A pair of arms carries a cassette platform out from an elevator's carriage, one on each side, 80 arms a year. With x from the lead screw's axis and z from the carriage's underside, the carriage's side face spans x = ±18 and z = 0 to 58, with M4 threads at x = ±12, z = 8 and 50, and 4 mm dowels at x = 0, z = 6 and 52. The platform's underside lies at z = 0 from x = 45 to 263, with M4 screws from above at x = 60, 120 and 215, 4 mm out from the carriage's side face. Each arm takes half of the cassette's 25 N and about 4 N of platform, centred at x = 167. At x = 36 it passes an upright slot 11 mm wide, centred on the line of these screws, whose top leaves 17 mm above z = 0 at full height; at the bottom of the travel the floor is 15 mm below z = 0. A 2.5 mm lead runs under each arm from x = 24 to 55. The cassette must stay square to the slide that serves it.

Under the platform there is only 15 mm before the floor, and the lead takes 2.5 mm of it, so the arm can be 12 mm deep there. I make it 8 mm thick, which leaves 1.5 mm on each side in the slot, and mill it from 6061 plate.

The weakest section is at the first platform screw, where an M4 thread takes half the thickness: (12.5 + 4) x 107 / 96 = 18 MPa. That is a small part of what 6061-T6 bears, and even a bare arm would sink only some 0.15 mm under the load.

At the carriage the arm rises to the full 58 mm, so that four screws stand 42 mm apart in height and hold the moment easily. It slopes down to the thin part before the slot's top can touch it. Two 4 mm dowel holes set the angle, since screws in clearance holes would let the platform tilt. The holes go straight through without counterbores, so one piece fits either side.

The part in OpenSCAD (millimetres):

```openscad
// Platform arm.

$fn = 96;

SCREW_X = 100;
CARRIER_H = 58;
CARRIER_X = 18;
LIFT_ARM_T = 8;
LIFT_ARM_DROP = 12;
LIFT_ARM_KNEE = 43;
LIFT_ARM_END = 230;
ARM_DOWEL_D = 4;
ARM_DOWEL_ZS = [6, CARRIER_H - 6];
ARM_SCREW_CLEARANCE = 4.5;
PLATFORM_SCREW_D = 4;
PLATFORM_SCREW_XS = [160, 220, 315];
eps = 0.01;

function unit(v) = v / norm(v);

// Points of the arc that rounds corner p between its neighbours.
function rounded(before, p, after, r) =
    let (a = unit(before - p),
         b = unit(after - p),
         half = acos(a * b) / 2,
         centre = p + unit(a + b) * r / sin(half),
         from = p + a * r / tan(half) - centre,
         start = atan2(from.y, from.x),
         sweep = (180 - 2 * half) * sign(cross(-a, b)),
         steps = ceil($fn * abs(sweep) / 360))
    [for (i = [0 : steps])
        let (t = start + sweep * i / steps)
        centre + r * [cos(t), sin(t)]];

// A profile through corners [u, v] or [u, v, radius].
module outline(corners) {
    n = len(corners);
    function at(i) = [corners[i % n][0], corners[i % n][1]];
    polygon([for (i = [0 : n - 1])
        each len(corners[i]) == 3
            ? rounded(at(i + n - 1), at(i), at(i + 1), corners[i][2])
            : [at(i)]]);
}

// A bore for a fit below z = 0, with its lead-in.
module seat(d, depth, lead = 0.5) {
    rotate_extrude()
        polygon([[0, eps], [d / 2 + lead + eps, eps], [d / 2, -lead],
                 [d / 2, -depth - eps], [0, -depth - eps]]);
}

module arm() {
    difference() {
        rotate([90, 0, 0])
            linear_extrude(LIFT_ARM_T)
                outline([[-CARRIER_X, 0, 2],
                         [CARRIER_X, -LIFT_ARM_DROP, 10],
                         [LIFT_ARM_END, -LIFT_ARM_DROP, 5],
                         [LIFT_ARM_END, 0],
                         [LIFT_ARM_KNEE - 4, 0, 6],
                         [CARRIER_X + 2, CARRIER_H, 4],
                         [-CARRIER_X, CARRIER_H, 2]]);

        // dowels
        for (z = ARM_DOWEL_ZS)
            translate([0, 0, z])
                rotate([-90, 0, 0])
                    seat(ARM_DOWEL_D, LIFT_ARM_T, 0.4);

        // platform arm screws
        for (s = [-1, 1], z = [8, CARRIER_H - 8])
            translate([s * 12, eps, z])
                rotate([90, 0, 0])
                    cylinder(d = ARM_SCREW_CLEARANCE, h = LIFT_ARM_T + 2 * eps);

        // tapped holes for the platform screws
        for (x = PLATFORM_SCREW_XS)
            translate([x - SCREW_X, -LIFT_ARM_T / 2, -LIFT_ARM_DROP - eps])
                cylinder(d = PLATFORM_SCREW_D, h = LIFT_ARM_DROP + 2 * eps);
    }
}

arm();
```
